Thin air tubes run behind a horizontal bar on a hand-guided lifting tool, where hands and loads can knock them from the front. This part shields them at one end of the bar; a second serves the other end.

- Datum: the bar's axis. Bar: 22 mm across.
- Fixing: a threaded saddle behind the bar takes two M5 screws, 18 mm above and below the axis, and draws this part against the bar's front.
- Tubes: 8 mm across, about 21 mm behind the axis; cover them from 30 to 80 mm below it.
- A handle's holder begins 62 mm to one side of the screws.
- Load: a 100 N knock on the lower edge.
- No sharp edge where a hand may pass.
- 120 a year.

This is a sheet part: 3 mm S355, laser-cut and bent once. It reaches 86 mm below the bar, past the tubes, and 28 mm above it to take in the upper screw. The height is 114 mm in all.

Below it is 92 mm wide, which leaves 16 mm to the handle's holder. Towards the top it narrows to 32 mm, since there is nothing to cover there, and the shoulders are rounded to 40 mm.

The lower edge is folded back by 22 mm. The fold stiffens the free edge and turns a rounded bend, not a cut edge, towards the hand. The sides, the top and the fold's end are cut edges too, and a hand at the handle can pass them. Left square from the laser, they would miss the need for no sharp edge, so the whole outline is rounded to 0.5 mm on both faces. That is done on the flat blank, before it is bent and painted. The two holes stay square, since the screws' heads and the saddle cover them.

A 100 N knock from the front presses the foot back, and the sheet bends over the bar, which it touches 86 mm higher, level with the axis. That makes 8.6 N m. The sheet is 53 mm wide there, with 80 mm³, so the knock's stress is 108 MPa, under a third of the steel's 355 MPa. The screws bend the sheet at the same place, and harder: 18 mm from the axis, a pull of 1.6 kN in each makes 29 N m and 360 MPa, and a tight M5 screw pulls more. So the sheet yields a little there as it is fitted, until it rests on the saddle, 0.5 mm behind it. That stops the bend, and the saddle then backs the sheet against a knock.

The outline is symmetrical, so one part fits both ends.

The part in FreeCAD (millimetres):

```python
"""Guard. Drawn on its front face, 14 mm before the bar's axis; y = 0 is level with that axis, and z runs back. Its lower edge is folded back."""

import math

import FreeCAD as App
import Part
from FreeCAD import Vector

CLEAR = {4: 4.5, 5: 5.5, 6: 6.6, 8: 9, 10: 11, 12: 13.5, 16: 17.5, 20: 22}
GUARD_W = 92
GUARD_TOP = 32
GUARD_H = 114
GUARD_T = 3
GUARD_RISE = 28
GUARD_LIP = 22
GUARD_SCREW = 18
GUARD_EDGE = 0.5  # rounding of the cut outline, for the hand


def mirrored(half):
    """A whole outline from its +x half."""
    return [*half, *[(-p[0], *p[1:]) for p in reversed(half) if p[0]]]


def outline(*corners):
    """A polygon face in XY; a corner (x, y, r) is rounded."""
    points = [Vector(c[0], c[1], 0) for c in corners]
    bends = []
    for i, (p, c) in enumerate(zip(points, corners)):
        if len(c) == 2:
            bends.append([p])
            continue
        r = c[2]
        a = (points[i - 1] - p).normalize()
        b = (points[(i + 1) % len(points)] - p).normalize()
        half = a.getAngle(b) / 2
        start = p + a * (r / math.tan(half))
        middle = p + (a + b).normalize() * (r / math.sin(half) - r)
        end = p + b * (r / math.tan(half))
        bends.append([start, middle, end])
    edges = []
    for i, bend in enumerate(bends):
        edges.append(Part.LineSegment(bends[i - 1][-1], bend[0]).toShape())
        if len(bend) == 3:
            edges.append(Part.Arc(*bend).toShape())
    return Part.Face(Part.Wire(edges))


def fold(out, t, r, ends, *edge):
    """A flange bent up from the base, its outer face out from the origin toward -y. ends: of the bend; edge: its free corners (along, height)."""
    centre = Vector(ends[0], t + r - out, t + r)
    diagonal = Vector(0, -math.sqrt(0.5), -math.sqrt(0.5))
    a = centre + Vector(0, 0, -t - r)
    b = centre + Vector(0, -t - r, 0)
    c = centre + Vector(0, -r, 0)
    d = centre + Vector(0, 0, -r)
    section = Part.Wire([
        Part.Arc(a, centre + diagonal * (t + r), b).toShape(),
        Part.LineSegment(b, c).toShape(),
        Part.Arc(c, centre + diagonal * r, d).toShape(),
        Part.LineSegment(d, a).toShape(),
    ])
    bend = Part.Face(section).extrude(Vector(ends[1] - ends[0], 0, 0))

    face = outline((ends[0], t + r), *edge, (ends[1], t + r))
    face.rotate(Vector(0, 0, 0), Vector(1, 0, 0), 90)
    face.translate(Vector(0, -out, 0))
    return bend.fuse(face.extrude(Vector(0, t, 0)))


t, x, foot = GUARD_T, GUARD_W / 2, GUARD_H - GUARD_RISE
guard = outline(*mirrored([(x, 2 * t - foot), (x, GUARD_RISE - 0.7 * GUARD_H, 40), (GUARD_TOP / 2, GUARD_RISE, 8)])).extrude(Vector(0, 0, t))
for y in (-GUARD_SCREW, GUARD_SCREW):
    guard = guard.cut(Part.makeCylinder(CLEAR[5] / 2, t + 2, Vector(0, y, -1)))
guard = guard.fuse(fold(foot, t, t, (-x, x), (-x, GUARD_LIP, 3), (x, GUARD_LIP, 3))).removeSplitter()
top = [e for e in guard.Edges if e.CenterOfMass.y > GUARD_RISE - 0.001 and abs(e.CenterOfMass.x) < 0.001]
guard = guard.makeFillet(GUARD_EDGE, top)  # from the top's two edges it runs on round the whole smooth outline

result = guard
Part.show(result)
```
